- A hinged strap bars the crank port in a switchgear door. This part passes through the strap's slot and takes a padlock, so that nobody can rack the truck behind.
- Datum: the strap's hinge axis, vertical, 6 mm in front of the door's face; heights from the strap's middle.
- Strap, shut: fills the space from 3 to 9 mm in front of the door. Its slot runs from 77 to 85 mm from the axis and is 18 mm high. It swings out 90° and must pass this part freely.
- Door: 2 mm steel sheet. The port's edge comes to 72 mm from the axis and stays clear.
- Padlock: shackle up to Ø7.
- Load: 150 N by hand at the strap's end, 90 mm from the axis.
- Indoors, occasional dew; 600 a year.

A flat plate standing on edge is enough here: the strap swings over it and the padlock goes through it. I laser cut it from 3 mm mild steel, weld it to the door's face, and powder coat it with the door.

It is 15 mm high, which leaves 1.5 mm above and below in the 18 mm slot. It stands 80 mm from the hinge and 24 mm out from the door. Because the strap swings on an arc, the tip's outer corner matters: it lies √(81.5² + 18²) = 83.5 mm from the hinge, inside the slot's end at 85 mm.

The Ø8 padlock hole is centred 16 mm from the door. Its near edge is at 12 mm, 3 mm ahead of the shut strap, so the shackle goes in easily and the strap can then move only a few millimetres.

A pull of 150 N at the strap's end gives 150 × 90 / 80 = 169 N here. Beside the hole 2 × 3.5 × 3 = 21 mm² remain, so the stress is 8 N/mm². The front corners are rounded to 5 mm to spare hands.

CAD program (OpenSCAD, mm):

```openscad
// Strap staple. Origin: on the door's face, in the middle of the plate's thickness and height.
// -y points out of the door, z up; the strap's hinge axis is at x = -80, y = -6.

$fn = 96;

THICK = 3;  // plate thickness
length = 24;
width = 15;
corner = 5;

module outline() {
    hull() {
        translate([-length / 2, -width / 2])
            square([length / 2, width]);
        for (side = [-1, 1])
            translate([-length + corner, side * (width / 2 - corner)])
                circle(r = corner);
    }
}

module staple() {
    rotate([90, 0, 90])
        linear_extrude(height = THICK, center = true)
            difference() {
                outline();
                translate([-16, 0])
                    circle(d = 8);  // for a padlock
            }
}

staple();
```
